Design the fixed inner ring of a crossed roller bearing that carries a robot link: 37 N m of tilt plus 270 N radially and axially, in grease. Measure from its front face, backward.

A gear ring seats on that face. Its 37.99 mm spigot reaches 3 mm in, with a 0.6 mm sealing cord round its root. On 43 mm, eight M2 screws reach 3.3 mm in, every 45° from 0°, and four 2 mm dowels reach 3 mm in, at 60° + 90° steps.

Forty rollers, 3 × 2.9 mm, alternately crossed, circle on 52 mm at 6.1 mm depth, with separators between. The outer ring is one piece, with no opening for them. A lip seal for a 48 mm shaft sits from 0.2 to 2.7 mm.

A flexing gear, 36.1 mm across at most, works inside the ring, and its diaphragm lies at 11.7 mm. Yearly need: 5,000.

Rolling contact calls for 100Cr6: forged, turned, the raceway induction hardened and ground. The raceway is a 90° V with a 0.8 mm relief at the bottom for the wheel. The lands are 51.4 mm.

Rollers enter through a 4.5 mm radial hole, since even a sharp-edged one would measure 4.2 mm from corner to corner. The hole lies 15° from the nearest screw, clear of its thread. A flat seat in the bore, 19.6 mm from the axis, stops the head of a closing plug. A 2 mm pin hole from the front crosses the plug; it narrows to 1.8 mm and runs on to the rear face, so that the pin can be driven out. Ring and plug are ground together, which leaves no step in the raceway.

The front steps down to 48 mm for the seal, with a 0.9 mm lead-in cone. The 38 mm bore centres the spigot and clears the flexing gear by 0.95 mm. A recess at its mouth, 39.6 mm across and 0.45 mm deep, takes the sealing cord.

CAD program (build123d, mm):

```python
"""Inner ring. Its front face lies at z = 12.5 and looks toward +Z; the rear one lies at z = 3.

The loading hole lies on +X, so the brief's 0° lies at -15° here.
"""

import math
from build123d import *

EDGE, LEAD_IN = 0.15, 0.3
DRILL_POINT = 118
M2 = (2, 0.4)
ROLLER_D = 3
ROLLER_CIRCLE, ROLLER_Z = 52, 6.4  # the outer raceway's land lets the lip seal pass
RING_GAP, RELIEF = 0.6, 0.8  # between the rings' lands; width of the groove at the bottom of each V
VEE = ROLLER_D / math.sqrt(2)  # from the rollers' middle to the apex of each V
INNER_D = ROLLER_CIRCLE - RING_GAP
INNER_BORE, INNER_REAR_Z, INNER_FRONT_Z = 38, 3, 12.5
INNER_STEP_Z, INNER_STEP_R = 9.3, 0.2  # where the raceway's land steps down to the seal's
PLUG_ANGLE = 15
PLUG_D = 4.5
PLUG_SEAT = 19.6
PLUG_FLAT = 2.5
SEAT_WIDTH, SEAT_R, SEAT_PLAY = 9.2, 1.5, 0.02
PIN_D = 2
PIN_R, PIN_Z = 21.5, 3.4  # it is driven in from the front, down to where the reaming ends, and the gear ring shuts it in
PIN_DRILL = 1.8  # runs on to the rear face, so that the pin can be driven out
SPLINE_CIRCLE = 43
SPLINE_SCREWS = 8
SPLINE_DOWELS = 4
SPLINE_DOWEL_ANGLE = 60
DOWEL_D = 2
DOWEL_DEPTH = 3.4
M2_DEPTH, M2_DRILL_DEPTH = 4, 4.7
SEAL_BORE = 48
SEAL_LEAD = 0.9
SPIGOT_GROOVE_D, SPIGOT_GROOVE_DEPTH = 39.6, 0.45


def tan(degrees):
    return math.tan(math.radians(degrees))


def corners(sketch, *points):
    """The vertices of a section that lie at these (radius, z)."""
    return [v for v in sketch.vertices() if any(math.dist((v.X, v.Y), p) < 1e-4 for p in points)]


def raceway(land_d, side):
    """One V with its relief, from the rear to the front, as (radius, z): side 1 in the outer ring, -1 in the inner."""
    apex = ROLLER_CIRCLE / 2 + side * VEE
    mouth, foot = abs(apex - land_d / 2), apex - side * RELIEF / 2
    rear = [(land_d / 2, -mouth), (foot, -RELIEF / 2), (apex, -RELIEF / 2)]
    return [(r, ROLLER_Z + z) for r, z in rear] + [(r, ROLLER_Z - z) for r, z in reversed(rear)]


def blind_hole(d, depth):
    """A drilled hole down from z = 0, with its entry chamfer and the drill's point."""
    with BuildPart() as hole:
        with BuildSketch(Plane.XZ):
            point = d / 2 / tan(DRILL_POINT / 2)
            Polygon((0, 0), (0, -depth - point), (d / 2, -depth), (d / 2, -LEAD_IN), (d / 2 + LEAD_IN, 0), align=None)
        revolve(axis=Axis.Z)
    return hole.part


def tapped_hole(thread, depth, drill_depth):
    """A blind thread down from z = 0, with its entry chamfer and the drilled end below it."""
    major, core = thread[0] / 2, (thread[0] - thread[1]) / 2
    with BuildPart() as hole:
        with BuildSketch(Plane.XZ):
            Polygon((0, 0), (0, -drill_depth - core / tan(DRILL_POINT / 2)), (core, -drill_depth), (core, -depth),
                    (major, -depth), (major, -LEAD_IN), (major + LEAD_IN, 0), align=None)
        revolve(axis=Axis.Z)
    return hole.part


with BuildPart() as ring:
    with BuildSketch(Plane.XZ) as section:
        groove_z = INNER_FRONT_Z - SPIGOT_GROOVE_DEPTH
        Polygon((INNER_BORE / 2, INNER_REAR_Z), (INNER_D / 2, INNER_REAR_Z), *raceway(INNER_D, -1), (INNER_D / 2, INNER_STEP_Z),
                (SEAL_BORE / 2, INNER_STEP_Z), (SEAL_BORE / 2, INNER_FRONT_Z - SEAL_LEAD), (SEAL_BORE / 2 - LEAD_IN, INNER_FRONT_Z),
                (SPIGOT_GROOVE_D / 2, INNER_FRONT_Z), (SPIGOT_GROOVE_D / 2, groove_z), (INNER_BORE / 2, groove_z), align=None)
        chamfer(corners(section, (INNER_BORE / 2, INNER_REAR_Z), (INNER_D / 2, INNER_REAR_Z), (INNER_D / 2, INNER_STEP_Z)), LEAD_IN)
        chamfer(corners(section, (INNER_BORE / 2, groove_z)), EDGE)
        fillet(corners(section, (SEAL_BORE / 2, INNER_STEP_Z)), INNER_STEP_R)
    revolve(axis=Axis.Z)
    with BuildSketch(Plane.XY.offset(INNER_REAR_Z)):
        with Locations((PLUG_SEAT, 0)):
            RectangleRounded(SEAT_WIDTH, SEAT_WIDTH, SEAT_R, align=(Align.MAX, Align.CENTER))
    extrude(amount=ROLLER_Z + PLUG_FLAT + SEAT_PLAY - INNER_REAR_Z, mode=Mode.SUBTRACT)
    with BuildSketch(Plane.YZ):
        with Locations((0, ROLLER_Z)):
            Circle(PLUG_D / 2)
    extrude(amount=INNER_D, mode=Mode.SUBTRACT)
    with Locations((PIN_R, 0, INNER_FRONT_Z)):
        CounterSinkHole(PIN_D / 2, PIN_D / 2 + LEAD_IN, INNER_FRONT_Z - PIN_Z, counter_sink_angle=90)
        Hole(PIN_DRILL / 2)
    thread = tapped_hole(M2, M2_DEPTH, M2_DRILL_DEPTH)
    with Locations((0, 0, INNER_FRONT_Z)), PolarLocations(SPLINE_CIRCLE / 2, SPLINE_SCREWS, -PLUG_ANGLE):
        add(thread, mode=Mode.SUBTRACT)
    dowel_hole = blind_hole(DOWEL_D, DOWEL_DEPTH)
    with Locations((0, 0, INNER_FRONT_Z)), PolarLocations(SPLINE_CIRCLE / 2, SPLINE_DOWELS, SPLINE_DOWEL_ANGLE - PLUG_ANGLE):
        add(dowel_hole, mode=Mode.SUBTRACT)

result = ring.part
```
